A latch at the foot of a plug-in power unit has a small steel flag on a 6.35 mm rod. I need the piece that joins the two, so that the flag turns with the rod and stands square to it.

The flag is 2 thick with an 8.5 hole, and its tip is 12 from the rod's axis. Its rear face must stay flat, as a spring washer bears on it. The rod has a 2 mm cross hole, 11 in front of the flag's front face, for a spring pin 10 long. Seen along the rod, the flag points at 90° to this hole. The rod is pushed in last, from the front.

A bracket beside the rod leaves a radius of 6.3 free round its axis. Fingers turn the rod by 90°; a pull on the locked unit goes from the flag into the unit's floor, not through this piece. Indoor air; 2,000 a year.

Body, neck and bore are round about one axis, so the hub is turned from S235 bar, which also brazes well.

A neck of 8.4 fits the flag's 8.5 hole and leaves 0.05 all round for silver braze. It is 2 long, as thick as the flag, so it ends flush and the washer has a flat face to run on. The shoulder in front of it sets the flag square. The round neck leaves the flag free to turn, so a jig with a pin in the hub's cross hole holds it at 90° to that hole during brazing.

The bore is 6.4, which gives 0.05 of play on the rod. Over the whole length of 24 that lets the flag's tip lean by only 12 x 0.05 / 24 = 0.03.

The body is 11.5 in diameter. That clears the bracket by 0.55, and the 10 long pin ends below the surface. The 2 mm pin hole is at the middle of the body's 22 length. The hub is blackened after brazing.

The model, in build123d:

```python
"""Rod hub."""

from build123d import *

CUT = Mode.SUBTRACT
XY = Plane.XY
XZ = Plane.XZ


def span(size, middle=0):
    return middle - size / 2, middle + size / 2


FLAG_T = 2
ROD_HUB_D, ROD_HUB_L = 11.5, 22
ROD_HUB_NECK, ROD_HUB_BORE = 8.5, 6.4
CROSS_PIN = (2, 10)  # diameter, length


def level(plane, at):
    """The plane, moved to a coordinate of the axis that it is square to."""
    return plane.offset(at * sum(plane.z_dir))


def pull(sketch, plane, ends, mode, taper=0):
    way = plane.z_dir * sum(plane.z_dir) * (1 if ends[1] > ends[0] else -1)
    faces = [f if f.normal_at().dot(way) > 0 else -f for f in sketch.faces()]
    extrude(faces, abs(ends[1] - ends[0]), dir=way, taper=taper, mode=mode)


def rounds(centres, d, ends, plane=XY, mode=Mode.ADD, taper=0):
    with BuildSketch(level(plane, ends[0])) as sketch:
        with Locations(*centres):
            Circle(d / 2)
    pull(sketch.sketch, plane, ends, mode, taper)


def holes(centres, d, ends, plane=XY, taper=0):
    rounds(centres, d, ends, plane, CUT, taper)


AXIS = [(0, 0)]

with BuildPart() as hub:
    rounds(AXIS, ROD_HUB_D, (0, ROD_HUB_L))
    rounds(AXIS, ROD_HUB_NECK - 0.1, (-FLAG_T, 0))
    holes(AXIS, ROD_HUB_BORE, (-FLAG_T, ROD_HUB_L))
    holes([(0, ROD_HUB_L / 2)], CROSS_PIN[0], span(2 * ROD_HUB_D), XZ)

result = hub.part
```
